A drone's arm folds down for transport, and this is the moving half of its joint. The datum is the joint's face on the arm tube's axis. The fixed half has a matching face and a fork with a 19.2 mm gap; a 6 mm pin crosses it 32 mm below the axis, with a 1.6 mm nylon washer on each side. The fork's roof, 21 mm below the axis, must stop the arm after 100 degrees. A 5 mm dowel for the latch stands 8 mm outward of the face, on a flat 24 mm above the axis. The arm tube, 35 mm outside, begins 15 mm outward, and its rivet hole is underneath, 14 mm from its end. Rotor lift of 150 N acts 307 mm out. Power leads pass through the middle. It lives in spray and dust; make 1,200 a year.

Lift turns this half against the fixed one with 150 N × 307 mm = 46 N m. To keep the force low, the faces should meet far from the pin. They touch only from 10 mm above the axis up to the 24 mm flat, 42 to 56 mm from the pin, which gives 0.8 to 1.1 kN. Below that the face is set back 0.3 mm.

The tongue is 16 mm wide, which fills the fork with its washers. A flat heel 13 mm long lands on the fork's roof at 100 degrees, so a folded arm rests on an area and not on an edge.

The tube sits 40 mm deep in a slit sleeve of 41 mm outside diameter. Two M3 screws draw the sleeve shut on the glue, and a rivet fixes the tube's angle. A 30 mm bore with a chamfered mouth lets the leads slide. I mill it from 6061, with 6.5 mm inside corners for a 12 mm cutter, and anodise it.

CAD program (FreeCAD, mm):

```python
"""Outer hinge."""

import math
import FreeCAD as App
import Part
from FreeCAD import Vector

TUBE_D = 35
TUBE_GRIP = 40
TUBE_PLAY = 0.2  # of a sleeve on drawn tube, which is up to 0.15 over size
RIVET_HOLE = 4.1
RIVET_AT = 26
SLEEVE_R, SLEEVE_BEVEL, HINGE_L, CABLE_BORE = 20.5, 1.2, 55, 30
EAR_L = 9
EAR_TIP = 29.5
EAR_TOP = 5
EAR_LOW = -7
EAR_SCREW = 25
SLIT = 1.5
SAW_D = 50
SAW_OUT = 35
MILL_R = 6.5  # inside corners that the 12 mm cutter leaves
PIN_Z = -32
PIN_D = 6
LUG_R = 8
FORK_OUT = 15.5
LUG_HALF = 8
HEAD_LOW = -21
OUTER_HEAD = 16
PAD_Z = 24
PAD_W = 26
FACE_LAND, FACE_RELIEF = 10, 0.3  # the hinge's halves meet only above this height, far from their pin and close to the latch
ARM_FOLD, HEEL_FROM, HEEL_TO, HEEL_R = 100, 4, 17, 3
STUD_AT = 8
STUD_D = 5
DOWEL_GRIP = 0.02
LEAD_IN = 0.5
X, Y, Z = Vector(1, 0, 0), Vector(0, 1, 0), Vector(0, 0, 1)
CLEAR = {3: 3.4, 4: 4.5, 5: 5.5}
BOTH = (1, -1)


def belt(across, up, *wheels):
    """The face inside a taut band round circles (x, y, r), anticlockwise; r below 0 is a hollow, 0 a corner."""
    def spot(wheel, angle):
        x, y, r = wheel
        return across * (x + r * math.cos(angle)) + up * (y + r * math.sin(angle))

    following = wheels[1:] + wheels[:1]
    angles = []
    for (x0, y0, r0), (x1, y1, r1) in zip(wheels, following):
        # rounded, as the circles may touch each other
        lean = math.acos(round((r0 - r1) / math.hypot(x1 - x0, y1 - y0), 12))
        angles.append(math.atan2(y1 - y0, x1 - x0) - lean)
    edges = []
    for wheel, after, a, b in zip(wheels, following, angles, angles[1:] + angles[:1]):
        p, q = spot(wheel, a), spot(after, a)
        if p.distanceToPoint(q) > 1e-6:
            edges.append(Part.LineSegment(p, q).toShape())
        if after[2]:
            turn = (b - a) % (2 * math.pi) if after[2] > 0 else -((a - b) % (2 * math.pi))
            edges.append(Part.Arc(q, spot(after, a + turn / 2), spot(after, b)).toShape())
    return Part.Face(Part.Wire(edges))


def rod(d, start, way, length):
    return Part.makeCylinder(d / 2, length, start, way)


def socket_bore(d, mouth, way, depth, lead=LEAD_IN):
    """A bore with its lead-in chamfer."""
    return rod(d, mouth, way, depth).fuse(Part.makeCone(d / 2 + lead, d / 2, lead, mouth, way))


def rivet_hole(at, side, outside, wall):
    """Across a wall toward the axis, which passes through the point at."""
    return rod(RIVET_HOLE, at + side * (outside + 0.5), -side, wall + 1)


def hollow_at(offset):
    """How far along a flat the cutter's centre lies when it also touches the sleeve."""
    return math.sqrt((SLEEVE_R + MILL_R) ** 2 - offset ** 2)


def eared():
    """A sleeve's section through its two clamp ears."""
    sleeve = (0, 0, SLEEVE_R)
    high, low = EAR_TOP + MILL_R, EAR_LOW - MILL_R
    tip, r = EAR_TIP - 1.5, 1.5
    return belt(Y, Z,
                sleeve, (hollow_at(low), low, -MILL_R), (tip, EAR_LOW + r, r),
                (tip, EAR_TOP - r, r), (hollow_at(high), high, -MILL_R),
                sleeve, (-hollow_at(high), high, -MILL_R), (-tip, EAR_TOP - r, r),
                (-tip, EAR_LOW + r, r), (-hollow_at(low), low, -MILL_R))


def ear_holes(x):
    return [h for s in BOTH for h in (
        rod(6.5, Vector(x, s * EAR_SCREW, EAR_TOP + 3), -Z, 3),
        rod(CLEAR[3], Vector(x, s * EAR_SCREW, EAR_TOP), -Z, EAR_TOP),
        rod(3, Vector(x, s * EAR_SCREW, 0), -Z, 2 - EAR_LOW))]


def slits(mouth, way, deep=5):
    """The slitting saw on both sides of a sleeve, with its middle deep behind the mouth."""
    return [rod(SAW_D, Vector(mouth + way * deep, s * SAW_OUT, -SLIT / 2), Z, SLIT) for s in BOTH]


def hinge_half(way, head, side_view):
    """A slit sleeve that runs from the joint face toward way; its head carries the latch pad above and the lugs below."""
    sleeve = (0, 0, SLEEVE_R)
    mill_y = FORK_OUT + MILL_R
    mill_z = -hollow_at(mill_y)
    end = belt(Y, Z,
               (PAD_W / 2 - 1, PAD_Z - 1, 1), (1 - PAD_W / 2, PAD_Z - 1, 1),
               sleeve, (-mill_y, mill_z, -MILL_R), (-FORK_OUT, -60, 0),
               (FORK_OUT, -60, 0), (mill_y, mill_z, -MILL_R), sleeve)
    block = end.translated(X * -40).extrude(X * 80)
    block = block.common(side_view.translated(Y * 30).extrude(Y * -60))

    ears = eared().translated(X * (way * (HINGE_L - EAR_L))).extrude(X * (way * EAR_L))
    rim = [e for e in ears.Edges if abs(e.CenterOfMass.x - way * HINGE_L) < 1e-4]
    ears = ears.makeChamfer(SLEEVE_BEVEL, rim)

    tube = rod(2 * SLEEVE_R, X * (way * head), X * way, HINGE_L - EAR_L - head)
    half = block.fuse(tube).fuse(ears).removeSplitter()
    half = half.cut(socket_bore(TUBE_D + TUBE_PLAY, X * (way * HINGE_L), X * -way, TUBE_GRIP))
    for slit in slits(way * HINGE_L, -way):
        half = half.cut(slit)
    return half


SLEEVE_WALL = SLEEVE_R - TUBE_D / 2
OUTER_HINGE_HOLES = [
    *ear_holes(HINGE_L - EAR_L / 2),
    rod(PIN_D, Vector(0, LUG_HALF, PIN_Z), -Y, 2 * LUG_HALF),
    rod(STUD_D - DOWEL_GRIP, Vector(STUD_AT, 0, PAD_Z), -Z, PAD_Z - CABLE_BORE / 2 + 0.5),
    rivet_hole(Vector(HINGE_L - RIVET_AT, 0, 0), -Z, SLEEVE_R, SLEEVE_WALL),
]

nose = LUG_R - 3
fold = App.Rotation(Y, -ARM_FOLD)
heel = [fold.multVec(Vector(-along, 0, HEAD_LOW - PIN_Z - HEEL_R)) for along in (HEEL_FROM, HEEL_TO)]  # lies flat on the fork's roof when the arm is folded
face = [(0, 30, 0), (0, FACE_LAND, 0), (FACE_RELIEF, FACE_LAND, 0), (FACE_RELIEF, PIN_Z + LUG_R, 0)]
side = belt(X, Z, *face, (-nose, PIN_Z + nose, 3), *((p.x, PIN_Z + p.z, HEEL_R) for p in heel), (OUTER_HEAD, PIN_Z + 5, 0), (OUTER_HEAD, 30, 0))

part = hinge_half(1, OUTER_HEAD, side)
part = part.cut(socket_bore(CABLE_BORE, Vector(0, 0, 0), X, HINGE_L, LEAD_IN + FACE_RELIEF))  # the leads slide over this edge
for s in BOTH:
    part = part.cut(Part.makeBox(2 * OUTER_HEAD, 20, 40, Vector(-OUTER_HEAD, s * (LUG_HALF + 10) - 10, HEAD_LOW - 40)))
for hole in OUTER_HINGE_HOLES:
    part = part.cut(hole)

result = part.removeSplitter()
Part.show(result)
```
